In a generator's terminal box, each phase and the neutral needs a conductor where the winding's leads meet the outgoing cables. It carries 1443 A without a break and must survive a 25 kA short circuit.

It is upright. From its middle: two insulating posts hold it from behind with M10 bolts, 28 above and 28 below. At 80 below, two 400 mm² lugs from the winding are clamped by one M12 bolt, one lug on each face. At 80 above, two outgoing lugs are clamped the same way and leave sideways. Lug palms are 50 wide.

The next conductor stands 80 to the side and 70 higher. Keep at least 10 mm of air between them. The box is closed and warm. 600 a year.

This is a straight joint with four holes, so a length of flat copper bar does it: sawn to 200 and drilled.

The section is 60 × 15. Beside a 13.5 mm lug hole, 46.5 × 15 = 698 mm² remain, and the full current makes 2.1 A/mm². A width of 60 also covers the 50 mm palms and leaves 20 mm of air to the next bar.

The lug holes lie 20 from the ends, at 80 each way. The two 11 mm holes at 28 each way take the posts' bolts. In a fault peaking near 52 kA, neighbours that overlap by 130 mm push each other with 2 × 10⁻⁷ × 52,000² × 0.13 / 0.08 = 0.9 kN. The overlap's middle lies 35 from the bar's own, beyond the post at 28, so the nearer post takes 0.9 × (35 + 28) / 56 = 1.0 kN. Each post must bear that sideways at its tip.

The part in CadQuery (millimetres):

```python
"""Terminal bar."""

import cadquery as cq

SIDES = (-1, 1)  # below and above the bar's middle
CLEARANCE = {4: 4.5, 5: 5.5, 6: 6.6, 6.3: 7, 8: 9, 10: 11, 12: 13.5, 16: 17.5, 20: 22}
BAR_W = 60
BAR_T = 15
BAR_HOLES = (20, 60)
TERMINAL_BAR_L = 200
TERMINAL_POSTS = (-28, 28)
TERMINAL_HOLE = TERMINAL_BAR_L / 2 - BAR_HOLES[0]


def drill(places, diameter):
    return cq.Workplane("YZ").pushPoints(places).circle(diameter / 2).extrude(BAR_T, both=True)


bar = (
    cq.Workplane("XY")
    .box(BAR_T, BAR_W, TERMINAL_BAR_L)
    .cut(drill([(0, way * TERMINAL_HOLE) for way in SIDES], CLEARANCE[12]))
    .cut(drill([(0, z) for z in TERMINAL_POSTS], CLEARANCE[10]))
)

result = bar
```
